One small support is needed to hold an angle sensor beside the end of a robot arm's shaft.

The sensor is 27 mm wide, 40 mm high and 7 mm thick, with two 3.2 mm holes 31 mm apart, one above the other. Its centre must be 76.8 mm above the deck, on the shaft's axis. Its back is the datum plane; the magnet on the shaft ends 9 mm in front of that, so the working gap is only 2 mm. The deck has M5 tee nuts 20 mm behind the datum plane, 14 mm to each side of the axis.

A tyre turns 68 mm behind the datum plane, and a motor's foot begins 43 mm to one side of the axis. There is no working load apart from the shocks of combat, but the sensor must not lean into the magnet.

With one piece to make and hardly any load, I print it in PETG, which tolerates shocks better than a brittle plastic.

The upright is as wide as the sensor, 27 mm, and 8 mm thick. It rises to 98.8 mm, 2 mm above the sensor's top edge. Two 2.3 mm pilot holes let thread-forming screws hold the sensor, without inserts.

All the foot lies behind the mounting face, away from the shaft. It is 44 × 30 mm and 4 mm thick, and ends 38 mm from the tyre. A 6 mm rib runs from the back of the foot to 50 mm up the post, because leaning toward the magnet is the movement that would close the 2 mm gap.

It is printed lying on its mounting face. The layers then run along the post, and a shock does not try to peel the upright apart.

CAD program (CadQuery, mm):

```python
"""Sensor post."""

import cadquery as cq

SIDES = (-1, 1)
PLATE = 6.35  # quarter-inch stock for 6 mm plate
CLEAR = {3: 3.2, 5: 5.5, 6: 6.6, 8: 9, 10: 10.5}  # clearance holes
TYRE_R = 127
AXLE_Z = TYRE_R
DECK = AXLE_Z - 90  # top face of the baseplate
BODY_H = 160
ROOF_Z = DECK + BODY_H
CEILING = ROOF_Z - PLATE
PIVOT_Z = (DECK + CEILING) / 2
SENSOR = (27, 40, 7)
SENSOR_SCREWS = 31
POST_FOOT, POST_T, POST_RIB, POST_HOLES = (44, 30), 8, (6, 50), [(s * 14, -20) for s in SIDES]
PRINT_FOOT = 4

axis = PIVOT_Z - DECK

foot = (
    cq.Workplane("XY")
    .center(0, -POST_FOOT[1] / 2)
    .rect(*POST_FOOT)
    .extrude(PRINT_FOOT)
    .edges("|Z and <Y")
    .fillet(4)
    .faces(">Z")
    .workplane(origin=(0, 0, 0))
    .pushPoints(POST_HOLES)
    .hole(CLEAR[5])
)
post = (
    cq.Workplane("XY")
    .center(0, -POST_T / 2)
    .rect(SENSOR[0], POST_T)
    .extrude(axis + SENSOR[1] / 2 + 2)
)
rib = (
    cq.Workplane("YZ")
    .polyline([(-POST_T, PRINT_FOOT), (-POST_T, POST_RIB[1]), (-POST_FOOT[1], PRINT_FOOT)])
    .close()
    .extrude(POST_RIB[0] / 2, both=True)
)
screws = (
    cq.Workplane("XZ")
    .pushPoints([(0, axis + s * SENSOR_SCREWS / 2) for s in SIDES])
    .circle(2.3 / 2)
    .extrude(POST_T)
)

result = foot.union(post).union(rib).cut(screws)
```
